In a Roots pump this gear drives the second rotor. At assembly it also sets the rotors' timing: it must turn a little on its hub until the gaps between the lobes, 0.18 mm, are equal, and then stay put.

Positions run outward along the shaft from the bearing plate's face; mm.

- Hub: flange 62 across from 5 to 12, then a spigot of 39.98. Four M5 threads on a 52 circle; each screw pulls with 5 kN.
- Bearing retainer: ends at 4.
- Mate: 80 away, 40 teeth, module 2, 20°, thinned by 0.04, from 5 to 19.
- An oil slinger, 110 across, is clamped on this gear's outer face by the same screws, and must pass the end of the mate.
- Torque peaks at 18 N m, at 3,480 rpm in splashed oil, with two years between overhauls.
- 1,500 needed yearly.

Timing by a key alone would depend on every keyway's error, so this gear has no key. Its 40 mm bore centres it on the spigot, and four 6.6 mm holes leave the M5 screws 0.8 mm each way. At 26 mm radius that is about ±1.8° of adjustment.

Friction then holds it. With a coefficient of 0.12 the screws give 4 x 5,000 x 0.12 x 0.026 = 62 N m, against a peak of 18.

A recess 64 mm across and 7 mm deep takes in the hub's flange, so the joint adds no length. An 8 mm web remains to be clamped, and 5.5 mm of rim under the teeth. The teeth run from 5 to 20 mm, 1 mm past the mate, which keeps the slinger clear of it.

The teeth match the mate's, for 0.08 mm of backlash. 16MnCr5 is hobbed and case-hardened against wear. Bore and seat are then ground in one chucking, so that the gear runs true at any setting, and the flanks after them.

The model, in FreeCAD:

```python
"""Driven gear. Its wide holes let it turn on the timing hub until the lobes' gaps are equal; then the screws clamp it."""

import math
import FreeCAD as App
import Part
from FreeCAD import Vector

Z = Vector(0, 0, 1)
ORIGIN = Vector(0, 0, 0)
CLEAR = {3: 3.4, 4: 4.5, 5: 5.5, 6: 6.6, 8: 9}  # clearance holes
CENTRES = 80
MODULE = 2
TEETH = 40
BACKLASH = 0.08
GEAR_HUB = 5
GEAR_W = 14
PRESSURE_ANGLE = math.radians(20)
BASE_CIRCLE_R = CENTRES / 2 * math.cos(PRESSURE_ANGLE)
HALF_TOOTH = (math.pi * MODULE - BACKLASH) / (2 * CENTRES) + math.tan(PRESSURE_ANGLE) - PRESSURE_ANGLE  # as an angle on the base circle
GEAR_L = GEAR_HUB + GEAR_W
GEAR_FILLET = 1
DRIVEN_L = GEAR_L + 1  # the slinger on the driven gear runs clear of the drive gear
HUB_FACE = 12
HUB_SPIGOT = 40
HUB_PCD = 52
GEAR_RECESS = 64


def circle_of(d, count, start=45):
    turns = [math.radians(start + 360 * i / count) for i in range(count)]
    return [Vector(d / 2 * math.cos(a), d / 2 * math.sin(a), 0) for a in turns]


HUB_SCREWS = circle_of(HUB_PCD, 4)


def drill(shape, d, depth, places=(ORIGIN,)):
    return shape.cut([Part.makeCylinder(d / 2, depth, p) for p in places])


def gear_teeth(phase, length):
    base, root, tip = BASE_CIRCLE_R, CENTRES / 2 - 1.25 * MODULE, CENTRES / 2 + MODULE

    def polar(r, angle):
        return Vector(r * math.cos(angle), r * math.sin(angle), GEAR_HUB)

    def flank(r, side):
        slope = math.acos(min(base / r, 1))
        half = HALF_TOOTH - math.tan(slope) + slope
        return polar(r, side * half)

    def involute(side):
        curve = Part.BSplineCurve()
        curve.interpolate([flank(r, side) for r in radii])
        return curve

    radii = [base + (tip - base) * (i / 4) ** 1.5 for i in range(5)]
    pitch = 2 * math.pi / TEETH
    tooth = [
        Part.LineSegment(flank(root, -1), flank(base, -1)),
        involute(-1),
        Part.Arc(flank(tip, -1), polar(tip, 0), flank(tip, 1)),
        involute(1),
        Part.LineSegment(flank(base, 1), flank(root, 1)),
        Part.Arc(flank(root, 1), polar(root, pitch / 2), polar(root, pitch - HALF_TOOTH)),
    ]
    edges = [curve.toShape() for curve in tooth]
    outline = Part.Wire([edge.rotated(ORIGIN, Z, phase + 360 * i / TEETH) for i in range(TEETH) for edge in edges])
    return Part.Face(outline).extrude(Z * (length - GEAR_HUB))


gear = gear_teeth(180 / TEETH, DRIVEN_L)
gear = drill(gear, GEAR_RECESS, HUB_FACE)
recess_corner = [e for e in gear.Edges if e.isClosed() and abs(e.CenterOfMass.z - HUB_FACE) < 0.001]
gear = gear.makeFillet(GEAR_FILLET, recess_corner)
gear = drill(gear, HUB_SPIGOT, DRIVEN_L)
gear = drill(gear, CLEAR[6], DRIVEN_L, HUB_SCREWS)

result = gear
Part.show(result)
```
